Coil carrier for a tester's transformer. Origin at the coil's centre, with x along the core's tongue.

The tongue is 18 × 18 mm and slides in along x. The core's window is 27 mm long, and its outer limbs begin at y = ±18. The core is 18 mm thick in z. A metal chassis lies at z = −19.6 and the case wall at z = +18.9.

Three windings must stay apart: a primary of 80 turns of 0.5 mm wire, then 84 turns of 0.5 mm, then 966 turns of 0.15 mm. The last two are in series and reach 105 V. Keep copper 2 mm from the outer limbs.

Seven 1.2 mm knurled solder pins point outward along x, two at the primary's end and five at the other. They must clear the core, and wires are soldered to them in place. Make it for 2,000 transformers a year, one in each.

Soldering heats the pin seats, so the material is glass-filled PA6, in a V0 grade. It is injection moulded with side cores.

Four cheeks, 1.3 mm thick, make three chambers 7.1 mm wide, one for each winding. The length over the cheeks is 26.5 mm in the 27 mm window. The cheeks are 35.4 mm square, which leaves 0.3 mm to each outer limb. The tube is 20.6 mm outside. Its bore tapers from 18.6 to about 18.1 mm, so it releases from the mould and still passes the tongue.

Taking 0.55 mm over the enamel, the primary lies 12 turns to a layer. Seven layers build 3.9 mm, well inside the 5.7 mm that keeps copper 2 mm from the limbs.

Slots in three cheeks lead the coil ends out. The cheek between primary and secondary has none, so it stays an unbroken barrier. Pin bosses, 3.6 mm across and at least 5.5 mm apart, sit at z = −14, beside the core. Their 1.19 mm holes grip the pins.

The model, in FreeCAD:

```python
"""Bobbin. Three chambers along x, for an EI 54 core. The coils' ends go out through slots to the pins; the cheek behind the primary has none."""

from math import radians, tan
import FreeCAD as App
import Part
from FreeCAD import Vector

DRAFT = 1
CHAMBER, CHEEK_T, CHEEK_W, TUBE_W, BOBBIN_BORE = 8.4, 1.3, 35.4, 20.6, 18.6
TAG_D = 1.2
TAG_X = 13
TAG_Z = -14
TAG_PITCH = 5.5
TAG_SEAT = 3.4
TAG_PRESS = 0.012
TAGS = [(-1, s * TAG_PITCH) for s in (-1, 1)] + [(1, i * TAG_PITCH) for i in range(-2, 3)]  # side, y: the primary, then 0, 2, 8, 40 and 100 V


def pad(w, h, root, tip, draft=DRAFT):
    """A drafted block: w x h at height root, narrowing toward height tip."""
    high = abs(tip - root)
    inset = high * tan(radians(draft))
    x, z = w / 2, h / 2
    # a wedge narrows along its y, which is then turned to point at the tip
    block = Part.makeWedge(-x, 0, -z, -z + inset, -x + inset, x, high, z, z - inset, x - inset)
    block.Placement = App.Placement(Vector(0, 0, root), App.Rotation(Vector(1, 0, 0), 90 if tip > root else -90))
    return block


def post(d, root, tip, draft=DRAFT):
    """A drafted round: d across at height root, narrowing toward height tip."""
    high = abs(tip - root)
    return Part.makeCone(d / 2, d / 2 - high * tan(radians(draft)), high,
                         Vector(0, 0, root), Vector(0, 0, 1 if tip > root else -1))


def bobbin_bore():
    end = 1.5 * CHAMBER + CHEEK_T / 2
    return pad(BOBBIN_BORE, BOBBIN_BORE, end, -end, draft=0.5).rotated(Vector(0, 0, 0), Vector(0, 1, 0), 90)


TAG_PLACES = [App.Placement(Vector(side * TAG_X, y, TAG_Z), App.Rotation(Vector(0, 1, 0), side * 90)) for side, y in TAGS]

tube = pad(3 * CHAMBER, TUBE_W, 0, TUBE_W / 2, draft=0.5)
cheek = pad(CHEEK_T, CHEEK_W, 0, CHEEK_W / 2, draft=0.5)
half = tube.multiFuse([cheek.translated(Vector(x * CHAMBER, 0, 0)) for x in (-1.5, -0.5, 0.5, 1.5)])
body = half.fuse(half.mirror(Vector(0, 0, 0), Vector(0, 0, 1))).removeSplitter()
body = body.cut(bobbin_bore())

slot = pad(3, 1.5, -CHEEK_W / 2, -TUBE_W / 2 - 0.2)
body = body.cut([slot.translated(Vector(x * CHAMBER, y * TAG_PITCH, 0)) for x in (-1.5, 0.5, 1.5) for y in (-0.5, 0.5)])

tag_post = post(3.6, 0, TAG_SEAT)
tag_hole = Part.makeCylinder((TAG_D - TAG_PRESS) / 2, TAG_SEAT)
body = body.multiFuse([tag_post.transformed(place.toMatrix()) for place in TAG_PLACES])
body = body.cut([tag_hole.transformed(place.toMatrix()) for place in TAG_PLACES])

result = body.removeSplitter()
Part.show(result)
```
